This part straps to the back of a forearm and carries everything that pulls on a training orthosis for the hand. The datum is 3 mm behind the wrist joint's centre, x toward the elbow, z up.

The arm, with 4 mm of padding, fills an arch of 30 mm radius with its top at z = -13.5, widening 4.5° to each side. On top sit:

- a wrist base, 61 x 24 mm from x = 13, sole at z = -10, M3 threads at x = 21 and 60
- a cord clamp at x = 131, its foot following a 33 mm arch, M3 threads at y = ±7, pulled toward the hand with 150 N
- two cord guides at x = 45, y = ±25.5, with 10 mm square feet at z = -14.5, each with an M3 thread and a 7.15 mm groove along y

Four strap anchors, 50 N each, sit at the sides at z = -36, near x = 56 and 117. Each needs 25 mm of adjustment on an M3 screw and nut. The rear must end before x = 170. Sweat. 150 a year.

An arch that widens toward the elbow, with flat seats on it, would need a costly mould for 150 a year. It is printed in PA12 powder with a 3 mm wall and a rounded rim.

The wrist base gets a raised flat at z = -10. Each guide gets a square seat with a 6.8 mm wide tongue, so one screw holds it without letting it turn. All six top screws are countersunk from inside, where the padding covers them.

An anchor can't slide on a curve, so each has a flat land 35 x 7 mm, standing about 2 mm proud. Its slot is 30 x 3.4 mm, which gives an M3 screw its adjustment. A channel 5.8 mm wide behind it keeps the nut from turning, and leaves 1.9 mm of wall under the anchor.

The shell ends at x = 153. At the front it narrows to a tongue under the wrist base.

The model, in FreeCAD:

```python
"""Forearm shell."""

import math
import FreeCAD as App
import Part
from FreeCAD import Vector

WALL = 3
SHELL_TOP, SHELL_RADIUS, SHELL_FLAT, SHELL_SPLAY = -10.5, 33, 1, 4.5
SHELL_HALF = [(13, 14, 5), (29, 16, 4), (29, 53, 18), (95, 72, 60), (129, 72, 26), (149, 42, 45), (153, 14, 50)]
LAND_OUT, LAND_L, LAND_H = 34, 35, 7  # the flat lands that the strap anchors slide on
ANCHOR_Z, ANCHOR_SLOT_L, NUT_FLOOR = -36, 30, 32.1
WRIST_ANCHOR, ELBOW_ANCHOR = 59, 120  # along the shell's side
GUIDE_X = 45
GUIDE_Y = 25.5
GUIDE_FOOT_Z = -14.5
GUIDE_FOOT = 10
TONGUE_W, TONGUE_H = 6.8, 1.2
GUIDE_SCREW_Z = -18.5
BANK_X = 131
BANK_SCREW_Y = 7
BASE_Z = -10
BASE_X = (13, 74)
BASE_W = 24
BASE_SCREW_X = (21, 60)
M3_CLEAR = 3.4
M3_HEAD = 6.72
X_AXIS, Z_AXIS = Vector(1, 0, 0), Vector(0, 0, 1)


def rounded(corners):
    """A polygon's wire with its own radius at each corner."""
    bends = []
    for k, (x, y, radius) in enumerate(corners):
        corner = Vector(x, y, 0)
        back = (Vector(*corners[k - 1][:2], 0) - corner).normalize()
        ahead = (Vector(*corners[(k + 1) % len(corners)][:2], 0) - corner).normalize()
        half_angle = back.getAngle(ahead) / 2
        reach = radius / math.tan(half_angle)
        middle = corner + (back + ahead).normalize() * (radius / math.sin(half_angle) - radius)
        bends.append((corner + back * reach, middle, corner + ahead * reach))
    edges = []
    for bend, following in zip(bends, bends[1:] + bends[:1]):
        edges.append(Part.LineSegment(bend[2], following[0]).toShape())
        edges.append(Part.Arc(*following).toShape())
    return Part.Wire(edges)


def slot(length, height, z=0):
    """A slot's wire, centred on the z axis, with its length along x."""
    r = height / 2
    x = length / 2 - r
    return Part.Wire([
        Part.LineSegment(Vector(-x, -r, z), Vector(x, -r, z)).toShape(),
        Part.Arc(Vector(x, -r, z), Vector(x + r, 0, z), Vector(x, r, z)).toShape(),
        Part.LineSegment(Vector(x, r, z), Vector(-x, r, z)).toShape(),
        Part.Arc(Vector(-x, r, z), Vector(-x - r, 0, z), Vector(-x, -r, z)).toShape(),
    ])


def both_sides(half):
    return [(x, -y, r) for x, y, r in half] + half[::-1]


def wrap(x, across, out=0.0):
    """Where a point of the unrolled sheet lies, out beyond its surface."""
    splay, beyond = math.radians(SHELL_SPLAY), abs(across) - SHELL_FLAT
    along = x * math.cos(splay) + beyond * math.sin(splay)
    arc = beyond * math.cos(splay) - x * math.sin(splay)
    if arc <= 0:
        return Vector(x, across, SHELL_TOP + out)
    turn = min(arc / SHELL_RADIUS, math.pi / 2)
    skirt = arc - turn * SHELL_RADIUS
    wide = (SHELL_RADIUS + out) * math.sin(turn) + skirt * math.cos(turn)
    high = SHELL_TOP - SHELL_RADIUS + (SHELL_RADIUS + out) * math.cos(turn) - skirt * math.sin(turn)
    return Vector(along * math.cos(splay) - wide * math.sin(splay),
                  math.copysign(SHELL_FLAT + along * math.sin(splay) + wide * math.cos(splay), across), high)


def vault(out):
    """All that lies under the sheet's surface, taken out beyond it."""
    radius = SHELL_RADIUS + out
    axis_z = SHELL_TOP - SHELL_RADIUS
    bottom = axis_z - (60 - out)
    start, end = Vector(-180, 0, axis_z + radius), Vector(-180, radius, axis_z)
    middle = Vector(-180, radius * math.sin(math.pi / 4), axis_z + radius * math.cos(math.pi / 4))
    roll = Part.Arc(start, middle, end).toShape()
    rest = Part.makePolygon([end, Vector(-180, radius, bottom), Vector(-180, -40, bottom),
                             Vector(-180, -40, SHELL_TOP + out), start])
    half = Part.Face(Part.Wire([roll] + rest.Edges)).extrude(Vector(360, 0, 0))
    half.rotate(Vector(0, 0, 0), Z_AXIS, SHELL_SPLAY)
    half.translate(Vector(0, SHELL_FLAT, 0))
    half = half.common(Part.makeBox(600, 200, 300, Vector(-300, 0, -200)))
    return half.fuse(half.mirror(Vector(0, 0, 0), Vector(0, 1, 0))).removeSplitter()


def trimmed(corners, outer, inner, crown=0.0):
    """The sheet between two offsets, cut square to its surface along an outline; crown rounds the rim."""
    rim = rounded(corners)
    count = round(rim.Length / 2.5)
    points = rim.discretize(Number=count + 1)[:count]
    inward = [Z_AXIS.cross(points[(k + 1) % count] - points[k - 1]).normalize() for k in range(count)]

    def loop(out, inset):
        places = [p + n * inset for p, n in zip(points, inward)]
        curve = Part.BSplineCurve()
        curve.interpolate(Points=[wrap(p.x, p.y, out) for p in places], PeriodicFlag=True,
                          Parameters=[float(k) for k in range(count + 1)])
        return Part.Wire([curve.toShape()])

    loops = [loop(outer + 0.4, crown), loop((outer + inner) / 2, 0), loop(inner - 0.4, crown)]
    fence = Part.makeLoft(loops, False, False, False, 8)
    blank = vault(outer).cut(vault(inner)).Solids[0]
    pieces = blank.generalFuse([fence])[0].Solids
    return min(pieces, key=lambda part: part.BoundBox.DiagonalLength)


def countersink():
    """The room of an M3 countersunk screw whose head's face is at the origin and whose shank points up."""
    depth = (M3_HEAD - M3_CLEAR) / 2
    head = Part.makeCylinder(M3_HEAD / 2, 12, Vector(0, 0, -12))
    cone = Part.makeCone(M3_HEAD / 2, M3_CLEAR / 2, depth)
    shank = Part.makeCylinder(M3_CLEAR / 2, 6 - depth, Vector(0, 0, depth))
    return head.multiFuse([cone, shank]).removeSplitter()


SHELL_INSIDE = SHELL_TOP - WALL
GUIDE_SEATS = [Vector(GUIDE_X, side * GUIDE_Y, GUIDE_FOOT_Z) for side in (-1, 1)]
SHELL_SCREWS = ([Vector(x, 0, SHELL_INSIDE) for x in BASE_SCREW_X]
                + [Vector(BANK_X, side * BANK_SCREW_Y, SHELL_INSIDE) for side in (-1, 1)]
                + [Vector(GUIDE_X, side * GUIDE_Y, GUIDE_SCREW_Z) for side in (-1, 1)])


def land(anchor, side):
    """On the shell's side at an anchor's screw: x along the slot, z inward."""
    flank = App.Placement(Vector(0, side * SHELL_FLAT, 0), App.Rotation(Z_AXIS, side * SHELL_SPLAY))
    seat = App.Placement(Vector(anchor, side * LAND_OUT, ANCHOR_Z),
                         App.Rotation(Z_AXIS, 90 - 90 * side) * App.Rotation(X_AXIS, 90))
    return (flank * seat).toMatrix()


LANDS = [land(anchor, side) for anchor in (WRIST_ANCHOR, ELBOW_ANCHOR) for side in (-1, 1)]

shell = trimmed(both_sides(SHELL_HALF), 0, -WALL, crown=1)

base = rounded(both_sides([(BASE_X[0] + 1.5, BASE_W / 2 - 0.5, 3), (BASE_X[1] - 0.5, BASE_W / 2 - 0.5, BASE_W / 2 - 1)]))
base.translate(Vector(0, 0, BASE_Z - WALL - 1))
pads = Part.Face(base).extrude(Vector(0, 0, WALL + 1))
others = []
for seat in GUIDE_SEATS:
    others.append(Part.makeBox(GUIDE_FOOT, GUIDE_FOOT, 12, seat + Vector(-GUIDE_FOOT / 2, -GUIDE_FOOT / 2, -12)))
    others.append(Part.makeBox(TONGUE_W, GUIDE_FOOT, TONGUE_H, seat + Vector(-TONGUE_W / 2, -GUIDE_FOOT / 2, 0)))
spread = 2 * 5 * math.tan(math.radians(35))
land_pad = Part.makeLoft([slot(LAND_L, LAND_H), slot(LAND_L + spread, LAND_H + spread, 5)], True, True)
others += [land_pad.transformed(place) for place in LANDS]
pads = pads.multiFuse(others).removeSplitter().cut(vault(-WALL / 2))
shell = shell.fuse(pads).removeSplitter()

anchor_slot = Part.Face(slot(ANCHOR_SLOT_L, M3_CLEAR)).extrude(Vector(0, 0, 8))
# a channel keeps the nut from turning
nut_x, nut_y = (ANCHOR_SLOT_L + 3.4) / 2, 5.8 / 2
channel = Part.Face(rounded(both_sides([(-nut_x, nut_y, 1), (nut_x, nut_y, 1)]))).extrude(Vector(0, 0, 6))
channel.translate(Vector(0, 0, LAND_OUT - NUT_FLOOR))
for place in LANDS:
    shell = shell.cut(anchor_slot.transformed(place))
    shell = shell.cut(channel.transformed(place))
screw = countersink()
for place in SHELL_SCREWS:
    shell = shell.cut(screw.translated(place))

result = shell.removeSplitter()
Part.show(result)
```
